Design the motor's gear for one wrist axis of a robot arm. All distances run from the motor's mounting face toward the gear room.

- Motor: hollow shaft, bore 20 mm and 40 mm deep, keyway for a 6 mm key, M6 thread in its floor; 24 N m peak, 4350 rpm.
- Mating wheel: module 2.5, 72 teeth, 20°, 16 mm wide, from 53 to 69 mm; its axis is 140 mm from the motor's.
- A second wheel with the same teeth, 185 mm across and on that same axis, turns between 34 and 50 mm. It must not be touched.
- The gear leaves with the motor through a 110 mm opening.
- It runs in oil, quietly and with little play, as the axis positions a cutter.
- It can be removed from the motor with simple tools.

40 are needed a year.

The centre distance fixes 40 teeth: 2.5 x (40 + 72) / 2 = 140 mm. The tips measure 105 mm and pass the 110 mm opening. On the way out they reach 5 mm into the second wheel and slide through its gaps: with its screws out, the motor is turned by up to half a tooth pitch until teeth and gaps line up.

Gear and stub are one piece of 16MnCr5. The stub is 20 mm across and 38 mm long, 2 mm short of the motor's bore, with a seat for the key. A 6.6 mm hole runs right through for a long M6 screw into the motor's shaft, so one key frees the gear.

Between motor and teeth the neck is only 30 mm thick. Full-size teeth there would hit the second wheel, which comes within 47.5 mm of this axis; the neck clears it by 32.5 mm. At peak torque the teeth push with 24 / 0.05 = 480 N, a light load for them.

The pitch line runs at 23 m/s, so hobbed teeth alone would be loud. They are case-hardened, then ground from the ground stub. A stub of 19.96 mm would be 0.04 mm loose in the motor's bore, and the teeth could run out by as much, which spoils what the grinding gains. So the stub is ground to 20 h6, 19.987 to 20 mm, which still slides out by hand. The motor is ordered with its bore to H6, 20 to 20.013 mm; the play is then 0.026 mm at most, and about half that as a rule. Each tooth is 0.15 mm thin for play.

The part in FreeCAD (millimetres):

```python
"""A4 pinion, its axis along z. The motor's mounting face is at z = -225, and the gear room lies toward +z."""

import math
import FreeCAD as App
import Part
from FreeCAD import Vector

LEAD = 0.8  # lead-in chamfer of seats and spigots
STUB_PLAY = 0.01  # comes off the stub, which is ground to 20 h6: 19.987 to 20
CLEAR = {6: 6.6}
KEYS = {20: (6, 6, 3.5)}  # DIN 6885 by shaft: wide, high, seat depth


def sin(angle):
    return math.sin(math.radians(angle))


def cos(angle):
    return math.cos(math.radians(angle))


def tan(angle):
    return math.tan(math.radians(angle))


def polar(r, angle, z=0.0):
    return Vector(r * cos(angle), r * sin(angle), z)


def key_seat(shaft, z, length):
    """A round-ended seat on the +x side of a shaft that lies along z."""
    wide, high, depth = KEYS[shaft]
    x, r, end = shaft / 2 - depth, wide / 2, (length - wide) / 2
    a, b = Vector(x, -r, z - end), Vector(x, -r, z + end)
    c, d = Vector(x, r, z + end), Vector(x, r, z - end)
    outline = Part.Wire([
        Part.LineSegment(a, b).toShape(),
        Part.Arc(b, Vector(x, 0, z + end + r), c).toShape(),
        Part.LineSegment(c, d).toShape(),
        Part.Arc(d, Vector(x, 0, z - end - r), a).toShape(),
    ])
    return Part.Face(outline).extrude(Vector(high, 0, 0))


SERVO_SHAFT = 20
HOLLOW_DEEP = 40
ARM_REAR = -200
PLATE_THICK = 25
MODULE = 2.5
PINION_TEETH = 40
BACKLASH = 0.15
GEAR_WIDE = 16
A4_GEAR_X = -172


def gear_outline(teeth, phase, z):
    """Teeth of 20 degrees, the first at the angle phase; an arc through three of its points stands in for each involute."""
    pitch = MODULE * teeth / 2
    base, root, tip = pitch * cos(20), pitch - 1.25 * MODULE, pitch + MODULE

    def half(r):
        angle = math.acos(min(base / r, 1))
        return math.degrees((math.pi * MODULE / 2 - BACKLASH) / (2 * pitch) + tan(20) - math.radians(20) - math.tan(angle) + angle)

    edges, radii = [], (root, pitch, tip)
    for k in range(teeth):
        at, after = phase + 360 * k / teeth, phase + 360 * (k + 1) / teeth
        rise = [polar(r, at - half(r), z) for r in radii]
        fall = [polar(r, at + half(r), z) for r in radii[::-1]]
        edges += [
            Part.Arc(*rise).toShape(),
            Part.LineSegment(rise[-1], fall[0]).toShape(),
            Part.Arc(*fall).toShape(),
            Part.LineSegment(fall[-1], polar(root, after - half(root), z)).toShape(),
        ]
    return Part.Face(Part.Wire(edges))


def pinion(teeth_at):
    face, r = ARM_REAR - PLATE_THICK, (SERVO_SHAFT - STUB_PLAY) / 2
    end = face - HOLLOW_DEEP + 2
    profile = [(0, end), (r - LEAD, end), (r, end + LEAD), (r, face), (15, face), (15, teeth_at), (0, teeth_at), (0, end)]
    stub = Part.Face(Part.makePolygon([Vector(x, 0, z) for x, z in profile])).revolve(Vector(0, 0, 0), Vector(0, 0, 1), 360)
    gear = gear_outline(PINION_TEETH, 180 / PINION_TEETH, teeth_at).extrude(Vector(0, 0, GEAR_WIDE))

    motor_key = key_seat(SERVO_SHAFT, face - 19, 28)
    # For the screw that draws it into the motor's shaft
    bore = Part.makeCylinder(CLEAR[6] / 2, teeth_at + GEAR_WIDE - end + 2, Vector(0, 0, end - 1))
    return stub.fuse(gear).removeSplitter().cut(motor_key).cut(bore)


result = pinion(A4_GEAR_X)
Part.show(result)
```
